Eight cup wells and a standpipe stand on a 3 mm laminate plate under the deck of an analyzer, and drips running through the deck's holes must not get past their rims into the case. The datum is the centre of the front left well. The wells lie at 0, 61, 122 and 183 mm to the right, in rows at 0 and 70 mm to the rear; the standpipe is at 243 and 35 mm. Well rims are 58 mm outside and 53 mm inside, the standpipe's 30 and 24 mm, all 3.5 mm below the deck. The deck's holes are 52 mm over the wells and 8 mm over the standpipe. Cups of 50 mm pass through. A trough begins 39 mm to the left, bath insulation 48 mm to the front. Wells run at up to 85 °C, in steam and dilute acid. One gasket an instrument, 100 a year.

Nine rims have to seal at once, though their plate bends and their heights vary, so the seal must be thick and very soft. I choose closed-cell silicone sponge of grade 2D1, 6 mm thick, squeezed to 3.5 mm at nominal height. If plate and deck give way by a millimetre it still presses.

Softness protects the laminate. The rims have about 3,700 mm² together, and at a quarter squeeze this grade pushes back with at most 35 kPa, or 130 N; at full squeeze it is more, which remains to be measured.

One sheet of 294 × 134 mm covers all the rims with at least 3 mm to spare, and is quicker to place than nine rings. Its holes are 52 mm at the wells, which clears the cups and covers the whole rim, and 24 mm at the standpipe. It is laser cut from self-adhesive sheet and stuck under the deck.

The part in build123d (millimetres):

```python
"""Well gasket. Extra soft closed-cell sponge (ASTM D1056 2D1). Seals the wells' and the standpipe's rims to the deck, so that drips stay out of the case.

The origin is the front left corner of the analyzer's plinth, at bench height: the front left well's centre is at x 642, y 194,
and the deck's underside at z 221."""

from build123d import *

DOWN = (0, 0, -1)
GREEN_Z = 221
CUP_HOLE = 51
ROW_Y, STATION_X = (264, 194), [642 + 61 * k for k in range(4)]  # rear row, front row
STANDPIPE_AT = (885, 229)
STANDPIPE_BORE = 24
WELL_GASKET, WELL_GASKET_T = (610, 904, 162, 296), 6
HIGH = (Align.CENTER, Align.CENTER, Align.MAX)


def bore(seats, d, depth, lead_in=0):
    with Locations(*seats):
        Cylinder(d / 2, depth, align=HIGH, mode=Mode.SUBTRACT)
        if lead_in:
            Cone(d / 2, d / 2 + lead_in, lead_in, align=HIGH, mode=Mode.SUBTRACT)


def windows(plane, middles, w, h, radius):
    with BuildSketch(plane) as sketch:
        with Locations(*middles):
            if 2 * radius < min(w, h):
                RectangleRounded(w, h, radius)
            else:
                SlotOverall(max(w, h), min(w, h), rotation=0 if w > h else 90)
    return sketch.sketch


def area(z, sides, radius):
    """A level rectangle between (left, right, front, rear)."""
    x0, x1, y0, y1 = sides
    return windows(Plane.XY.offset(z), [((x0 + x1) / 2, (y0 + y1) / 2)], x1 - x0, y1 - y0, radius)


with BuildPart() as gasket:
    extrude(area(GREEN_Z, WELL_GASKET, 5), amount=WELL_GASKET_T, dir=DOWN)
    bore([Pos(x, y, GREEN_Z) for x in STATION_X for y in ROW_Y], CUP_HOLE + 1, WELL_GASKET_T)
    bore([Pos(*STANDPIPE_AT, GREEN_Z)], STANDPIPE_BORE, WELL_GASKET_T)

result = gasket.part
```
